A fitter must be able to change the motor of this drive without opening its greased gearbox. Design the piece that joins the two. Places are (across, up), as seen from behind, from the middle of the housing's lower edge.

The motor's axis is (5.3, 24.7). It is 42 across, weighs 0.47 kg and has a 16 x 2 pilot, an 8 mm shaft with a pinion, 8.76 over the teeth, already fixed in its end, and four M3 threads, 7 deep, on a 12.5 mm radius at 45° to the horizontal. Peak torque is 0.38 N m.

The gearbox's flat aluminium rear wall has an 11 mm bore on that axis and M3 threads at (22.5, 43), (-12, 7.5), (-20.2, 22) and (-20.2, 31). Cover its 5 mm holes at (-10.85, 25.94) and (6.52, 40.72), which would leak grease. Keep in the 13 mm bearing at (-13, 42), whose 7 mm spindle passes out to the rear. The tube is 54 wide inside, its floor 3 up, with screw bosses of 5.5 radius at (±25.5, 4.5). Motor heat must reach the wall. 1,000 a year.

The motor screws can't be reached once the motor is in place, so the joint is split. The motor is fixed to this plate on the bench, and the plate is then screwed to the gearbox from behind, past the motor's side.

It is milled from 6061, 4 mm thick, and lies flat on the wall to pass on heat. A 10.98 spigot, 3 long, enters the 11 mm bore. The 16 mm recess for the motor's pilot is on the other side; that set-up is located on the spigot, so the two stay in line. A 9 mm bore passes the shaft and its pinion, the latter with 0.12 to spare a side.

The motor's four screws are countersunk from the gearbox side, with their heads just under the face.

The outline covers both grease holes. Near the spindle it is cut at 45°, 4.9 mm from the spindle's axis. There it overlaps the bearing's outer ring by 1.5 mm, yet clears the 7 mm spindle by 1.4 mm.

CAD program (CadQuery, mm):

```python
"""Motor flange. z = 0 is the rear face of the gearbox's wall, and z points to the rear."""

import math
import cadquery as cq

LEAD = 0.3  # lead-in of the recess and the spigot
M3_CLEAR = 3.4
M3_COUNTERSINK = 6.9
SLIP = 0.02  # play of the spigot in the wall's bore, on the diameter


def polar(p, distance, angle):
    return p[0] + distance * math.cos(math.radians(angle)), p[1] + distance * math.sin(math.radians(angle))


MOTOR = (5.3, 24.7)
MOTOR_PILOT_D = 16
MOTOR_PILOT_L = 2
MOTOR_SCREWS = [polar(MOTOR, 12.5, angle) for angle in range(45, 360, 90)]
MOUNT_T, MOUNT_R, MOUNT_PILOT_D, MOUNT_PILOT_L, MOUNT_BORE, MOUNT_RECESS = 4, 4.5, 11, 3, 9, MOTOR_PILOT_L + 0.2
MOUNT_OUTLINE = [(-25, 16), (-14.5, 4), (16, 4), (26, 14), (26, 46.5), (-1.5, 46.5), (-13.5, 34.5), (-25, 34.5)]
GUARD_SCREWS = [(-20.2, 22), (-20.2, 31)]
MOUNT_SCREWS = [(22.5, 43), (-12, 7.5), *GUARD_SCREWS]

TOP = cq.Workplane("XY", origin=(0, 0, MOUNT_T))
UNDERSIDE = cq.Workplane(cq.Plane(origin=(0, 0, 0), xDir=(1, 0, 0), normal=(0, 0, -1)))  # its y points to -y

# Plate and spigot
flange = (
    cq.Workplane("XY")
    .polyline(MOUNT_OUTLINE)
    .close()
    .extrude(MOUNT_T)
    .edges("|Z")
    .fillet(MOUNT_R)
    .pushPoints([MOTOR])
    .circle((MOUNT_PILOT_D - SLIP) / 2)
    .extrude(-MOUNT_PILOT_L)
    .faces("<Z")
    .edges()
    .chamfer(LEAD)
)

# Recess for the motor's pilot, with its lead-in, and the bore
flange = (
    flange.copyWorkplane(TOP)
    .pushPoints([MOTOR])
    .cboreHole(MOUNT_BORE, MOTOR_PILOT_D, MOUNT_RECESS)
    .faces(">Z")
    .edges(cq.selectors.RadiusNthSelector(-1))
    .chamfer(LEAD)
)

# Screw holes
flange = (
    flange.copyWorkplane(UNDERSIDE)
    .pushPoints([(x, -y) for x, y in MOTOR_SCREWS])
    .cskHole(M3_CLEAR, M3_COUNTERSINK, 90)
    .copyWorkplane(TOP)
    .pushPoints(MOUNT_SCREWS)
    .hole(M3_CLEAR)
)

result = flange
```
